- Holds a robot's cable harness out to the side, so that its loop clears the moving elbow.
- Datum: midpoint between two M8 threads, 30 mm apart, in a raised pad on the aluminium forearm. The pad's flat is about 29 x 59 mm, long side on the line of the threads.
- Two cable clamps with M8 studs, 9 mm long, stand on the same line at 80 and 310 mm from the datum, upright on the side away from the pad.
- Load: the harness tugs with about 100 N (estimate) at the outer clamp, in any direction, at every stroke.
- Dust, hosing, and hands near the edges.
- Make 400 a year.

All four fixing points lie on one line and in one plane, so a flat bar is enough. I cut it by laser from 10 mm S355. That thickness takes the whole 9 mm stud in a thread of its own, without nuts.

The bar tapers from 40 mm wide at the pad to 28 mm round the outer clamp, following the bending moment. At the outboard screw, 100 N on a 295 mm lever gives 29.5 N m. The section there is about 30 x 10 mm beside the hole, so the stress is 59 MPa, low enough for a load that returns with every stroke. The tip gives about 1.5 mm.

Both ends are round, and both sides have 0.5 mm chamfers, so the edges cut neither hands nor cable jackets.

CAD program (FreeCAD, mm):

```python
"""Outrigger. It holds the harness clear of the elbow."""

import math
import FreeCAD as App
import Part
from FreeCAD import Vector

CLEAR = {3: 3.4, 4: 4.5, 5: 5.5, 6: 6.6, 8: 9, 10: 11, 12: 13.5, 16: 17.5, 20: 22, 24: 26}
EDGE_BREAK, BROKEN_FROM = 0.5, 150  # milled round the outlines of large plates, and round windows of that girth or more; tumbled and hand-deburred edges are drawn sharp
OUTRIGGER_SCREWS = (0, 30)
OUTRIGGER_STUDS = {"crest": (0, -80), "elbow": (0, -310)}
BRACKET_SHEET = 10
STUD_THREAD = 8


def polar(r, angle, centre=(0, 0)):
    return Vector(centre[0] + r * math.cos(math.radians(angle)), centre[1] + r * math.sin(math.radians(angle)), 0)


def corners(size, centre=(0, 0)):
    return sorted({(centre[0] + sx * size[0] / 2, centre[1] + sy * size[1] / 2) for sx in (1, -1) for sy in (1, -1)})


def break_edges(plate):
    """Chamfers both sides of a level plate."""
    sides = [side for side in plate.Faces if side.BoundBox.ZLength < 0.01]
    rims = [rim for side in sides for rim in side.Wires if rim.Length > BROKEN_FROM]
    return plate.makeChamfer(EDGE_BREAK, [edge for rim in rims for edge in rim.Edges])


def taut_band(circles):
    """A face within the taut band round (x, y, radius) circles, given counter-clockwise."""
    pairs = list(zip(circles, [*circles[1:], circles[0]]))
    ways = [math.degrees(math.atan2(b[1] - a[1], b[0] - a[0]) - math.acos((a[2] - b[2]) / math.dist(a[:2], b[:2]))) for a, b in pairs]
    edges = []
    for (a, b), way, onward in zip(pairs, ways, [*ways[1:], ways[0]]):
        edges.append(Part.LineSegment(polar(a[2], way, a), polar(b[2], way, b)).toShape())
        edges.append(Part.Arc(polar(b[2], way, b), polar(b[2], way + (onward - way) % 360 / 2, b), polar(b[2], onward, b)).toShape())
    return Part.Face(Part.Wire(edges))


def cut_holes(plate, points, d, depth):
    """Round holes up through a level plate that lies on z = 0."""
    return plate.cut([Part.makeCylinder(d / 2, depth, Vector(x, y, 0)) for x, y in points])


def threaded(plate, points, d, depth):
    """Threads through a wall."""
    return cut_holes(plate, points, d, depth)


bar = taut_band([(0, OUTRIGGER_SCREWS[1] / 2, 20), (*OUTRIGGER_STUDS["elbow"], 14)]).extrude(Vector(0, 0, BRACKET_SHEET))
bar = cut_holes(bar, corners(OUTRIGGER_SCREWS), CLEAR[8], BRACKET_SHEET)
bar = break_edges(bar)
bar = threaded(bar, list(OUTRIGGER_STUDS.values()), STUD_THREAD, BRACKET_SHEET)

result = bar
Part.show(result)
```
